A removable hood closes the rear end of a low indoor tug and holds its controls. x from mid-length, y from the centre line, z from the floor.

- Starts behind a deck that ends at x = 440, z = 280; nothing on the hood may stand higher than that.
- Rests on two rubber buffers at x = 458, y = ±95, z = 270, and on two frame horns at x = 684 to 688, y = ±165 to ±205, z = 252.
- Goes down inside side walls, inner faces y = ±219, whose upper edge falls from z = 273 at x = 441 to z = 176 at x = 636.
- Held by four M4 screws through these walls, at x = 503, z = 235 and x = 565, z = 206, into 12 mm standoffs on two brackets bonded under its top.
- Clears the frame bridge that bears the buffers: x = 428 to 488, out to y = ±217, top at z = 240.
- Ends above a bumper that reaches x = 825.
- Carries a 74 × 294 × 2 control panel. Its fittings reach 30 below and 16 above it.
- Also a 19 mm key switch, and at each front corner a lamp with an 11 mm lead passage at y = ±120, z = 196, and a bezel with four M3 screws.
- Not a step. 100 a year.

At 100 a year a large injection mould is out, so the hood is vacuum-formed from ABS, 3 mm, over one tool, then routed and drilled.

Forming sets the shape. The sides lean in by 2.6° to leave the tool, the front corners have a 60 radius and the top edge 6. The top falls 4.3° towards the nose, which follows the buffers and horns.

The panel lies in a recess of 80 × 300, 15 deep, with 5° draft. A 62 × 282 opening in its floor lets the fittings through and leaves the panel about 6 of ledge all round. The tallest button then stands only 3 above the surface; without the recess its head would reach just past z = 280.

The lower edge runs at z = 152 round the nose and climbs to z = 245 towards the deck, to pass over the standoffs and, by 5, the bridge. It still stays hidden behind the side walls. The nose reaches x = 786, behind the bumper's face.

The model, in CadQuery:

```python
"""Rear cover."""

import math
import cadquery as cq

CLEAR = {3: 3.4, 4: 4.5, 5: 5.5, 6: 6.6, 8: 9, 10: 11, 12: 13.5}
WALL_Y = 223
DECK_Z = 280
COVER_X, COVER_Z, COVER_SLOPE, COVER_T = 442, 274, 4.3, 3
COVER_Y, NOSE_X, NOSE_R, CORNER_R, COVER_HEM, COVER_DRAFT, COVER_EDGE = 218, 786, 525, 60, 152, 2.6, 6
SLOPE = math.radians(COVER_SLOPE)
COVER_TOP = cq.Plane(
    origin=(COVER_X, 0, COVER_Z),
    xDir=(math.cos(SLOPE), 0, -math.sin(SLOPE)),
    normal=(math.sin(SLOPE), 0, math.cos(SLOPE)),
)
COVER_CUT = [(512, 245), (590, 220), (625, COVER_HEM)]  # the hem behind the side wall
REAR_RECESS = (154, 80, 300)
RECESS_DEEP = 15
RECESS_DRAFT = 5
RECESS_R = 7
RECESS_RIM = 5
RECESS_LEDGE = 9
KEY_U = 258
BUTTON_HOLE = 19.2
BEZEL_SIDE_SCREWS, BEZEL_FRONT_SCREWS = [(623, 236), (672, 188)], [(76, 214), (52, 180)]
LAMP_LEAD, LAMP_HOLE = (120, 196), 11  # y and z; the lead's M8 plug passes, and the lens covers it


def blind(body, d, depth, places):
    """Cut round holes into the body, each from 1 above its place."""
    for place in places:
        body = body.cut(cq.Workplane(place).workplane(offset=1).circle(d / 2).extrude(-depth))
    return body


def nose(grow):
    """The end cover's drafted plan, grown or shrunk all round, from below the hem to above the deck."""
    below = 10
    grow += below * math.tan(math.radians(COVER_DRAFT))
    back, side, centre = COVER_X - 20, COVER_Y + grow, NOSE_X - NOSE_R
    # the corner's centre, and where the corner runs into the nose
    corner_y = COVER_Y - CORNER_R
    corner_dx = math.sqrt((NOSE_R - CORNER_R) ** 2 - corner_y**2)
    corner_x = centre + corner_dx
    reach = (NOSE_R + grow) / (NOSE_R - CORNER_R)
    end_x, end_y = centre + corner_dx * reach, corner_y * reach
    return (
        cq.Workplane("XY", origin=(0, 0, COVER_HEM - below))
        .moveTo(back, -side)
        .lineTo(corner_x, -side)
        .tangentArcPoint((end_x, -end_y), relative=False)
        .threePointArc((centre + NOSE_R + grow, 0), (end_x, end_y))
        .tangentArcPoint((corner_x, side), relative=False)
        .lineTo(back, side)
        .close()
        .extrude(DECK_Z - COVER_HEM + 2 * below, taper=COVER_DRAFT)
    )


def on_plane(drop):
    """Picks the edges that lie this far below the cover's top."""
    return lambda e: all(
        abs(COVER_TOP.toLocalCoords(e.positionAt(t)).z + drop) < 0.01 for t in (0, 0.4, 1)
    )


def cover_body(recess, wall):
    """The cover as a solid: its outside at wall = 0, the forming tool at wall = COVER_T."""
    u, length, width = recess
    deep = RECESS_DEEP + wall
    above = cq.Workplane(COVER_TOP).workplane(offset=-wall).rect(2000, 2000).extrude(100)
    pocket = (
        cq.Workplane(COVER_TOP)
        .center(u, 0)
        .rect(length - 2 * RECESS_R, width - 2 * RECESS_R)
        .offset2D(RECESS_R + wall)
        .extrude(-deep, taper=RECESS_DRAFT)
    )
    body = (
        nose(-wall)
        .cut(above)
        .edges()
        .filter(on_plane(wall))
        .filter(lambda e: e.Center().x > COVER_X)
        .fillet(COVER_EDGE - wall)
        .cut(pocket)
    )
    # the rim of the recess
    body = (
        body.edges()
        .filter(on_plane(wall))
        .filter(
            lambda e: abs(COVER_TOP.toLocalCoords(e.Center()).x - u) < length
            and abs(e.Center().y) < width / 2 + 10
        )
        .fillet(RECESS_RIM - wall)
    )
    if wall:
        body = body.edges().filter(on_plane(deep)).fillet(wall)
    return body


def on_skirt(z, x=None, y=None, hand=1):
    """A place on the cover's side at x, or on its front at y, whose z axis points outward."""
    lean = math.radians(COVER_DRAFT)
    grow = -(z - COVER_HEM) * math.tan(lean)
    if x:
        return cq.Plane(
            origin=(x, hand * (COVER_Y + grow), z),
            normal=(0, hand * math.cos(lean), math.sin(lean)),
        )
    turn = math.asin(y / (NOSE_R + grow))
    way = (math.cos(turn) * math.cos(lean), hand * math.sin(turn) * math.cos(lean), math.sin(lean))
    return cq.Plane(
        origin=(NOSE_X - NOSE_R + (NOSE_R + grow) * math.cos(turn), hand * y, z),
        normal=way,
    )


def bezel_screws(hand):
    return [on_skirt(z, x=x, hand=hand) for x, z in BEZEL_SIDE_SCREWS] + [
        on_skirt(z, y=y, hand=hand) for y, z in BEZEL_FRONT_SCREWS
    ]


def lamp_lead(hand):
    return on_skirt(LAMP_LEAD[1], y=LAMP_LEAD[0], hand=hand)


def cover_side():
    """The cover as trimmed, seen from the side."""
    top, knee, foot = COVER_CUT
    return (
        cq.Workplane("XZ")
        .polyline(
            [
                (COVER_X, top[1]),
                top,
                knee,
                foot,
                (NOSE_X + 5, foot[1]),
                (NOSE_X + 5, DECK_Z),
                (COVER_X, DECK_Z),
            ]
        )
        .close()
        .extrude(WALL_Y, both=True)
        .edges("|Y")
        .edges(cq.selectors.BoxSelector((top[0] - 1, -1, knee[1] - 1), (knee[0] + 1, 1, top[1] + 1)))
        .fillet(10)
    )


def recess_window(recess):
    """Seen from above."""
    u, length, width = recess
    x = round(COVER_TOP.toWorldCoords((u, 0, -RECESS_DEEP)).x)
    return (
        cq.Workplane("XY")
        .center(x, 0)
        .rect(length - 2 * RECESS_LEDGE, width - 2 * RECESS_LEDGE)
        .extrude(DECK_Z)
        .edges("|Z")
        .fillet(5)
    )


recess = REAR_RECESS

cover = (
    cover_body(recess, 0)
    .cut(cover_body(recess, COVER_T))
    .intersect(cover_side())
    .cut(recess_window(recess))
)
button = cq.Plane(
    origin=COVER_TOP.toWorldCoords((KEY_U, 0, 0)), xDir=COVER_TOP.xDir, normal=COVER_TOP.zDir
)
cover = blind(cover, BUTTON_HOLE, 2 * COVER_T, [button])
cover = blind(cover, CLEAR[3], 2 * COVER_T, [p for hand in (-1, 1) for p in bezel_screws(hand)])
cover = blind(cover, LAMP_HOLE, 2 * COVER_T, [lamp_lead(hand) for hand in (-1, 1)])

result = cover
```
